The spacer sets the gap between an ion trap's lower end cap and its ring electrode, closes the trap at the side and lets the sample in. Lower end face at z = 0.

- Both electrodes are 304 steel. Each has a register 48.5 mm across and 1 mm deep, flat from 43.4 mm outward, with an R0.2 corner. The register floors must stand 13.5 mm apart.
- The ring electrode carries 7.5 kV peak at 1 MHz. Its 36 mm body hangs inside the spacer.
- Three earthed 3 mm studs stand outside, on a radius of 27 mm. The ring electrode is cut back at each, so its register has no wall there and its floor ends at a radius of 22.1 mm.
- A 2.5 mm transfer line comes in radially at z = 2.5, just over the cap's rim at z = 1. Helium should escape nowhere else.
- Clamp force 75 N in all.
- Built at 20 °C, baked at 250 °C. The gap must not drift.
- 300 a year.

A gap that must not drift over 230 K points to quartz, which grows less than 0.002 mm over this length and has low loss at 1 MHz. The spacer is cut from tube and ground all over to 13.5 mm long.

The steel registers hold it from outside, so they grow away from it. At 48.46 mm it has 0.04 mm of play cold and about 0.23 mm hot. Chamfers of 0.3 mm clear the registers' corners.

The bore is 43 mm, 3.5 mm from the ring electrode's body all round. With its chamfer it reaches a radius of 21.8 mm, so where the ring electrode is cut back at the studs a seat 0.3 mm wide still closes the trap. Between the electrodes' rims 11.5 mm of quartz is left exposed.

A 7 mm core drill, centred at z = 1 and run through one wall, leaves a half-round opening 3.5 mm high above the cap's rim. The transfer line passes with 0.75 mm over it. Nothing keys the spacer's angle, so the notch has to be turned to face the line.

The model, in build123d:

```python
"""Inlet spacer."""

from build123d import *

REGISTER_D, REGISTER_DEPTH = 48.5, 1  # every electrode centres its spacer from outside, so that hot steel grows away from the quartz
SPACER_D, SPACER_H = REGISTER_D - 0.04, 13.5
SPACER_BORE, SPACER_EDGE = 43, 0.3  # the chamfer clears the register's R0.2 corner
INLET_D = 7


def tube(d, bore, length):
    with BuildPart() as body:
        with BuildSketch():
            Circle(d / 2)
            Circle(bore / 2, mode=Mode.SUBTRACT)
        extrude(amount=length)
    return body.part


def make_spacer():
    with BuildPart() as spacer:
        add(tube(SPACER_D, SPACER_BORE, SPACER_H))
        chamfer(spacer.edges().filter_by(GeomType.CIRCLE), SPACER_EDGE)
    return spacer.part


with BuildPart() as spacer:
    add(make_spacer())
    with BuildSketch(Plane.YZ):
        with Locations((0, REGISTER_DEPTH)):
            Circle(INLET_D / 2)
    extrude(amount=SPACER_D, mode=Mode.SUBTRACT)

result = spacer.part
```
